A drone's motor lies flat in the arm and must turn an upright rotor shaft at 8,500 rpm from 37,000 rpm, passing 6.8 mN m to the rotor. The motor's nylon pinion has 11 teeth of module 0.3, a 20° pressure angle and a profile shift of 0.1; its axis crosses the shaft's at right angles, 5.55 mm above the arm's underside, and its teeth span radii of 6.2 to 9 mm from the shaft. The gear sits on a knurled 2.1 mm seat between a shaft collar at 11.2 mm and a shim at 4.25 mm above that same underside, inside a pod with 8.7 mm of radius free, and runs dry.

The speeds ask for 37,000 / 8,500 = 4.35, and 48 teeth against 11 give 4.36. Acetal runs dry against a nylon pinion, and injection moulding forms the odd tooth shape of a face gear at no extra cost per piece.

The teeth point down onto the top of the pinion. They span radii of 6.9 to 7.9 mm only: inside 6.77 mm the pinion would have to roll within its own base circle, and by 7.9 mm the pressure angle has already grown to 31°. The tooth force is small, 6.8 mN m / 7.4 mm = 0.9 N, so 1 mm of face is enough.

A 1.1 mm thick rim on five spokes saves mass. The 4.1 mm hub fills the length between collar and shim less 0.05 mm of end float, which sets the gear's height. Its 2.05 mm bore is pressed on the knurl.

The part in CadQuery (millimetres):

```python
"""Crown gear."""

from math import acos, cos, pi, radians, tan
import cadquery as cq

GRIP = 0.05
RIB_DRAFT = 0.6
ARM_WALL = 1.1
POD_H = 13
MOTOR_Z = 5.55
MODULE, PINION_TEETH, CROWN_TEETH, PRESSURE_ANGLE, SHIFT, BACKLASH = 0.3, 11, 48, 20, 0.1, 0.1
RATIO = CROWN_TEETH / PINION_TEETH
CROWN_IN = 6.9
CROWN_OUT = 7.9
SPOKES = 5
BEARING_W = 2.5
LOW_BEARING = 1.5
SHIM_T, END_FLOAT = 0.25, 0.05
HIGH_BEARING = POD_H - ARM_WALL
GEAR_SEAT_D = 2.1
COLLAR_T = 0.7
GEAR_HUB = (LOW_BEARING + BEARING_W + SHIM_T + END_FLOAT, HIGH_BEARING - COLLAR_T)


def rise(run, angle):
    return abs(run) * tan(radians(angle))


def involute(angle):
    return tan(angle) - angle


def pinion_half_tooth(r):
    """Half the angle of a pinion's tooth at radius r, and the pressure angle there."""
    alpha = radians(PRESSURE_ANGLE)
    there = acos(min(1, MODULE * PINION_TEETH / 2 * cos(alpha) / r))
    return (pi / 2 + 2 * SHIFT * tan(alpha)) / PINION_TEETH + involute(alpha) - involute(there), there


PINION_R = MODULE * (PINION_TEETH / 2 + SHIFT)
CROWN_ROOT = MOTOR_Z + PINION_R + 1.3 * MODULE


def crown_tooth(r):
    """A face gear's tooth at radius r: the rack that the pinion rolls on there."""
    rolling = r / RATIO
    half_tooth, angle = pinion_half_tooth(rolling)
    half = lambda z: rolling * (pi / PINION_TEETH - half_tooth) - BACKLASH / 2 + (z - MOTOR_Z - rolling) * tan(angle)
    tip, root = MOTOR_Z + PINION_R - 0.7 * MODULE, CROWN_ROOT + 0.05
    points = [(r, -half(tip), tip), (r, half(tip), tip), (r, half(root), root), (r, -half(root), root)]
    return cq.Wire.makePolygon([cq.Vector(*p) for p in points], close=True)


tooth = cq.Solid.makeLoft([crown_tooth(CROWN_IN), crown_tooth(CROWN_OUT)], True)
teeth = (
    cq.Workplane("XY")
    .polarArray(0, 180 / CROWN_TEETH, 360, CROWN_TEETH)
    .eachpoint(lambda loc: tooth.moved(loc))
)

# The hub is widest at the crown's root and narrows toward both ends.
hub_r = 4.1 / 2
hub = (
    cq.Workplane("XZ")
    .polyline([
        (0, GEAR_HUB[0]),
        (hub_r - rise(CROWN_ROOT - GEAR_HUB[0], RIB_DRAFT), GEAR_HUB[0]),
        (hub_r, CROWN_ROOT),
        (hub_r - rise(GEAR_HUB[1] - CROWN_ROOT, RIB_DRAFT), GEAR_HUB[1]),
        (0, GEAR_HUB[1]),
    ])
    .close()
    .revolve(360, (0, 0, 0), (0, 1, 0))
)

result = (
    cq.Workplane("XY", origin=(0, 0, CROWN_ROOT))
    .circle(CROWN_OUT + 0.2)
    .circle(CROWN_IN - 0.8)
    .extrude(ARM_WALL)
    .polarArray(CROWN_IN / 2, 0, 360, SPOKES)
    .box(CROWN_IN - 1, 1.4, ARM_WALL, centered=(True, True, False))
    .union(hub)
    .union(teeth)
    .faces(">Z")
    .workplane(origin=(0, 0, 0))
    .hole(GEAR_SEAT_D - GRIP)
)
```
